This plate closes the top of a robot's column and carries the lift. Datum: the lift screw's axis; x to the right, y to the rear.

The screw hangs in a housing of 125 mm with a 164 mm flange, bolted on a 145 mm circle, and pulls with up to 14 kN. Two 70 mm guide bars end at y −140 and y 240 in caps bolted on 90 mm circles. Housing and caps must shift 1.25 mm every way while the lift is aligned. A motor 155 mm square, with plugs at its side, hangs at x −285 from a plate bolted at 190 × 256 mm. A brake stands on three pillars at (−108, ±38) and (−150, 0), and its leads rise at (−285, 200).

The column below reaches from x −400 to 115 and y −190 to 290, with a gap between its walls from x −185 to 107. Only at the front and rear edges do the right wall's flanges narrow it to x 65. A hood fits over the plate's edge. The whole robot, 1,570 kg, is lifted by this plate. Twelve are made a year.

Everything that guides the lift starts from this face, so it has to be flat and square after the column is welded. I laser-cut it from 25 mm S235, weld it on, and face 2 mm off in one holding. That leaves 23 mm.

The holes for bars and housing are 73 and 128 mm, 3 mm over size, which leaves room for the 1.25 mm of adjustment. The motor's opening is 170 × 224 mm, so the motor passes with its plugs.

The worst section runs through the screw and both bars, where 216 mm of the 490 mm width is left. The screw's 14 kN across the 292 mm gap bends it by 950 Nm, or 50 MPa.

The thickness also gives full threads for the M8 and M10 screws, and for two M20 lifting eyes beside the bars. Four M6 threads in the edges hold the hood, so no screw stands in its top.

The part in CadQuery (millimetres):

```python
"""Top plate. Its top is faced on the welded column, parallel to the foot.

The origin is the robot's slewing axis, at the plate's underside; the lift screw's axis stands at x 140, y -150.
"""

import math
import cadquery as cq

PITCH = {3: 0.5, 4: 0.7, 5: 0.8, 6: 1, 8: 1.25, 10: 1.5, 12: 1.75, 16: 2, 20: 2.5}
PLATE_T = 25
PLATE_HALF = 262
COLUMN_Y = -100
COLUMN_DEPTH = 480
TOP_RIM = 5
HOOD_SCREW_Y = 170
FACING = 2  # milled off the top after welding, square to the lift
TOP_T = PLATE_T - FACING
LIFTING_EYES = [(30, -290), (30, 90)]  # threads for two DIN 580 eye bolts M20, under the hood
LIFT_X, LIFT_HALF, LIFT_BAR = 140, 190, 70  # both guide bars: their x, half the distance between them, their diameter
BAR_CAP_PCD = 90
SET_ROOM = 3
SCREW_Y = -50
HOUSING_D = 125
HOUSING_PCD = 145
BELT_CENTRES = 285
MOTOR_PLATE_HOLES = (190, 256)
MOTOR_OPENING = (170, 224)
PILLARS = [(-108, 38), (-150, 0), (-108, -38)]  # from the screw: all stand between the belt's strands
BRAKE_LEAD, BRAKE_LEAD_D = (-145, 50), 16  # the way up for the leads of brake and encoder


def spread(centre, offsets):
    """Points about a centre."""
    return [(centre[0] + a, centre[1] + b) for a, b in offsets]


def circle(centre, pcd, count, start=45):
    angles = [math.radians(start + 360 * k / count) for k in range(count)]
    return spread(centre, [(pcd / 2 * math.cos(a), pcd / 2 * math.sin(a)) for a in angles])


def tap_drill(d, pitch):
    return round(d - pitch + 0.01, 1)


def taps(side, d, depth):
    """Blind threads in the plate's side, and the tap drill's way beyond them."""
    mouths = cq.Workplane("YZ", origin=(side * PLATE_HALF, COLUMN_Y, TOP_T / 2)).pushPoints(
        [(-HOOD_SCREW_Y, 0), (HOOD_SCREW_Y, 0)]
    )
    threads = mouths.circle(d / 2).extrude(-side * depth)
    drills = (
        cq.Workplane("YZ", origin=(side * PLATE_HALF, COLUMN_Y, TOP_T / 2))
        .pushPoints([(-HOOD_SCREW_Y, 0), (HOOD_SCREW_Y, 0)])
        .circle(tap_drill(d, PITCH[d]) / 2)
        .extrude(-side * (depth + 3 * PITCH[d]))
    )
    return threads.union(drills)


def rounded(wide, high, radius, at):
    """A block as thick as the plate, with rounded corners."""
    return (
        cq.Workplane("XY", origin=(at[0], at[1], 0))
        .box(wide, high, TOP_T, centered=(True, True, False))
        .edges("|Z")
        .fillet(radius)
    )


SCREW = (LIFT_X, COLUMN_Y + SCREW_Y)
LIFT_MOTOR = (SCREW[0] - BELT_CENTRES, SCREW[1])
LIFT_BARS = [(LIFT_X, COLUMN_Y + side * LIFT_HALF) for side in (-1, 1)]

plate = rounded(2 * PLATE_HALF, COLUMN_DEPTH + 2 * TOP_RIM, 6, (0, COLUMN_Y))
plate = plate.cut(rounded(*MOTOR_OPENING, 15, LIFT_MOTOR))
plate = (
    plate.faces(">Z")
    .workplane(origin=(0, 0, 0))
    .pushPoints(LIFT_BARS)
    .hole(LIFT_BAR + SET_ROOM)
    .pushPoints([SCREW])
    .hole(HOUSING_D + SET_ROOM)
    .pushPoints(LIFTING_EYES)
    .hole(20)
    .pushPoints(
        [p for bar in LIFT_BARS for p in circle(bar, BAR_CAP_PCD, 4)]
        + circle(SCREW, HOUSING_PCD, 6, 0)
        + spread(SCREW, PILLARS)
    )
    .hole(8)
    .pushPoints([LIFT_MOTOR])
    .rect(*MOTOR_PLATE_HOLES, forConstruction=True)
    .vertices()
    .hole(10)
    .pushPoints([BRAKE_LEAD])
    .hole(BRAKE_LEAD_D)
)
for side in (-1, 1):
    plate = plate.cut(taps(side, 6, 13))

result = plate
```
